1,200 a year: a small holder that keeps one sonar and one infrared sensor against the back of a sheet-metal band on a robot's door. It works indoors, and the sensors weigh 14 g together.

The band's rear face and the sonar's centre are the datum. The sonar's flange is 43 mm across and 5 mm deep, and its leads leave from the back. The infrared sensor measures 23 × 8 mm, is also 5 mm deep and is centred 28 mm below; its leads leave from one end. The band, 1.5 mm thick, has three screw holes at 25.5 mm radius, one straight above the sonar and the others 120° on. Screws are 2.2 × 6.5 mm tapping screws.

The door's skin, 1.9 mm thick, lies 11.5 mm behind the band. Four holders in every eight must also tie the band to it, with a screw from inside behind the top hole; band and sensors weigh about 0.3 kg. Nothing may show below the band's edge, 32.5 mm down.

At 1,200 a year a small mould pays, and ABS takes tapping screws well. All holders are alike, so one mould serves whether or not a holder is tied to the skin.

A 2 mm plate lies behind both sensors. Three posts, 5.5 mm across and 5 mm high, stand between it and the band, as high as the sensors are deep, so the screws cannot crush them. The fit therefore depends on the sensors' own tolerance. A tongue on the plate backs the infrared sensor and ends 32 mm down, inside the band's edge. A 33 mm opening lets out the sonar's leads.

Behind the top post a foot runs on to the skin, 11.5 mm from the band. Its 1.8 mm pilot hole goes right through. The band's screw enters 5 mm and the skin's 4.6 mm, so they do not meet.

The mould parts at the plate's face. Posts and foot have 1° of draft, and the pilot holes are drafted both ways.

The part in CadQuery (millimetres):

```python
"""Sensor holder. Clamps a sonar and its infrared sensor behind the band. The origin is the sonar's centre on the band's rear face; y points down, and z out through the band."""

from math import cos, radians, sin, tan
import cadquery as cq

SKIN_R = 297
BAND_R = 310
BAND_T = 1.52
SONAR_FLANGE = 43
SONAR_DEPTH = 5
SONAR_SCREW_R = 25.5
IR_OFFSET = 28
HOLDER_T, HOLDER_BOSS, HOLDER_PILOT = 2, 5.5, 1.8


def polar(radius, angle):
    return radius * cos(radians(angle)), radius * sin(radians(angle))


SONAR_SCREWS = [polar(SONAR_SCREW_R, angle) for angle in (30, 150, 270)]
HOLDER_DEPTH = BAND_R - BAND_T - SKIN_R

ir_plate = (
    cq.Workplane("XY", origin=(0, IR_OFFSET - 4, -SONAR_DEPTH))
    .rect(24, 16)
    .extrude(-HOLDER_T)
    .edges("|Z")
    .fillet(2)
)
opening = (
    cq.Workplane("XY", origin=(0, 0, -SONAR_DEPTH))
    .circle(SONAR_FLANGE / 2 - 5)
    .extrude(-HOLDER_T)
)
holder = (
    cq.Workplane("XY", origin=(0, 0, -SONAR_DEPTH))
    .circle(SONAR_FLANGE / 2 + 2)
    .extrude(-HOLDER_T)
    .pushPoints(SONAR_SCREWS)
    .circle(HOLDER_BOSS / 2 + 1.5)
    .extrude(-HOLDER_T)
    .union(ir_plate)
    .cut(opening)
)

bosses = (
    cq.Workplane("XY", origin=(0, 0, -SONAR_DEPTH))
    .pushPoints(SONAR_SCREWS)
    .circle(HOLDER_BOSS / 2)
    .extrude(SONAR_DEPTH, taper=1)
)
holder = holder.union(bosses)

foot = HOLDER_DEPTH - SONAR_DEPTH - HOLDER_T
holder = holder.union(
    cq.Workplane(
        obj=cq.Solid.makeCone(
            HOLDER_BOSS / 2,
            HOLDER_BOSS / 2 - foot * tan(radians(1)),
            foot,
            pnt=cq.Vector(*SONAR_SCREWS[2], -SONAR_DEPTH - HOLDER_T),
            dir=cq.Vector(0, 0, -1),
        )
    )
)

# drafted both ways from the parting
pilot = (
    cq.Workplane("XZ")
    .polyline([
        (0, -HOLDER_DEPTH),
        (HOLDER_PILOT / 2 + 0.05, -HOLDER_DEPTH),
        (HOLDER_PILOT / 2 - 0.05, -SONAR_DEPTH),
        (HOLDER_PILOT / 2 + 0.05, 0),
        (0, 0),
    ])
    .close()
    .revolve(360, (0, 0, 0), (0, 1, 0))
)
for x, y in SONAR_SCREWS:
    holder = holder.cut(pilot.translate((x, y, 0)))

result = holder
```
